Two thermocouples screw into the side of a furnace, and each needs a firm seat in its thin casing. They are taken out now and then for replacement.

The datum is the casing's outer face, with the probe's axis square to it. The casing is mild steel sheet, 1.2 mm thick, with a 19.2 mm hole on that axis. The probe has an M8 x 1 thread 8 mm long under a 12 mm hexagon, which must bear 10 mm outside the datum. Its 3 mm sheath runs inward through a 4 mm hole in the insulation, which ends 70 mm inside the datum.

The nearest edge of a cooling slot is 16.5 mm from the axis. The seat bears the tightening of the thread and a tug on the lead; the probe itself weighs 35 g. I estimate up to 120 °C, with some alkaline vapour. 24 a year.

The sheet alone would give an M8 x 1 thread little more than one turn, so the thread needs a boss. I turn it from S235 bar, which welds readily to the steel casing and is powder coated together with it.

Aim matters most. The 3 mm sheath has 0.5 mm to spare on each side of its 4 mm hole. Over 70 mm that is 0.4°. A spigot of 19 mm centres the boss in the casing's hole with 0.1 mm of play all round, and the shoulder behind it, 22.2 mm across, lies flat on the sheet and holds the axis square while it is welded. The spigot is as long as the sheet is thick, so nothing stands out inside.

The body is 10 mm long, which puts the hexagon where the probe's length asks for it. The thread runs right through, 11.2 mm, more than the probe's 8 mm. From the boss to the nearest slot 5.4 mm remain for the weld. The end edges are chamfered 0.3 mm.

The model, in OpenSCAD:

```openscad
// Probe boss. M8 x 1; its spigot locates it in the casing for welding.

$fn = 96;

THIN = 1.21;
EDGE = 0.3;
BOSS_D = 22.225;
BOSS_L = 10;
BOSS_SPIGOT = 19;
PROBE_THREAD = 8;

// Half section: radius along x, height along y.
module section() {
    bore = PROBE_THREAD / 2;
    spigot = BOSS_SPIGOT / 2;
    outer = BOSS_D / 2;

    polygon([
        [bore + EDGE, -THIN],
        [spigot - EDGE, -THIN],
        [spigot, -THIN + EDGE],
        [spigot, 0],
        [outer, 0],
        [outer, BOSS_L - EDGE],
        [outer - EDGE, BOSS_L],
        [bore + EDGE, BOSS_L],
        [bore, BOSS_L - EDGE],
        [bore, -THIN + EDGE]
    ]);
}

rotate_extrude() section();
```
